- Keeps rain and crop spray out of a drone's electronics box where an arm's leads leave it.
- It fills a metal tunnel 30 mm wide and 50 mm high with 6.5 mm corners. The tunnel is closed all round for 12 mm behind its mouth.
- Datum: the tunnel's centre. Three braided leads, each 5.5 mm across, lie side by side at 6 mm pitch, centred 4 mm above it.
- The leads slide about 35 mm through the seal each time the arm folds, by hand, a few times a day.
- They can be threaded before their plugs are fitted.
- Splashes only, no pressure washing; up to 40 °C.
- 1,200 a year.

The seal must press on the tunnel and yet let braided leads slide, which suits soft closed-cell foam. It is a flat shape with one opening, so it is die-cut from 10 mm sheet. That thickness lies wholly within the closed 12 mm.

The outline is 37 x 57 mm, 3.5 mm larger than the tunnel on every side, with corners enlarged to 10 mm to match. Pushed in, it is squeezed by about a fifth across and an eighth in height; a bead of silicone fixes it.

One slot takes all three leads, as separate holes would leave foam strips only 0.5 mm wide between them. It is 17.4 x 5.4 mm, for a band of 17.5 x 5.5 mm, and the squeeze from the tunnel presses the foam onto the leads. Small grooves remain between the round leads: it stops splashes, not a jet.

The part in FreeCAD (millimetres):

```python
"""Fold seal. x runs across the tunnel, y up and z along it; the tunnel's centre is at x = 0, y = 20."""

import FreeCAD as App
import Part
from FreeCAD import Vector

BODY_INSIDE = 62
EAR_R = 10
BLOCK_TOP = BODY_INSIDE - EAR_R
BLOCK_GAP, BLOCK_FLOOR, BLOCK_ROOF, BLOCK_CORNER = 30, 5, 7, 6.5
SEAL_T = 10
SEAL_OVER = 3.5
SEAL_SLOT_Z = 24
LEAD_BAND = (17.4, 5.4)
TUNNEL_Z, TUNNEL_H = BLOCK_TOP - BODY_INSIDE / 2 + (BLOCK_FLOOR - BLOCK_ROOF) / 2, BODY_INSIDE - BLOCK_FLOOR - BLOCK_ROOF

width, height = BLOCK_GAP + 2 * SEAL_OVER, TUNNEL_H + 2 * SEAL_OVER
seal = Part.makeBox(width, height, SEAL_T, Vector(-width / 2, TUNNEL_Z - height / 2, 0))
corners = [e for e in seal.Edges if e.BoundBox.ZLength > SEAL_T / 2]
seal = seal.makeFillet(BLOCK_CORNER + SEAL_OVER, corners)

r = LEAD_BAND[1] / 2
x = LEAD_BAND[0] / 2 - r
low, high = SEAL_SLOT_Z - r, SEAL_SLOT_Z + r
slot = Part.Wire([
    Part.LineSegment(Vector(-x, low, 0), Vector(x, low, 0)).toShape(),
    Part.Arc(Vector(x, low, 0), Vector(x + r, SEAL_SLOT_Z, 0), Vector(x, high, 0)).toShape(),
    Part.LineSegment(Vector(x, high, 0), Vector(-x, high, 0)).toShape(),
    Part.Arc(Vector(-x, high, 0), Vector(-x - r, SEAL_SLOT_Z, 0), Vector(-x, low, 0)).toShape(),
])
seal = seal.cut(Part.Face(slot).extrude(Vector(0, 0, SEAL_T)))

result = seal
Part.show(result)
```
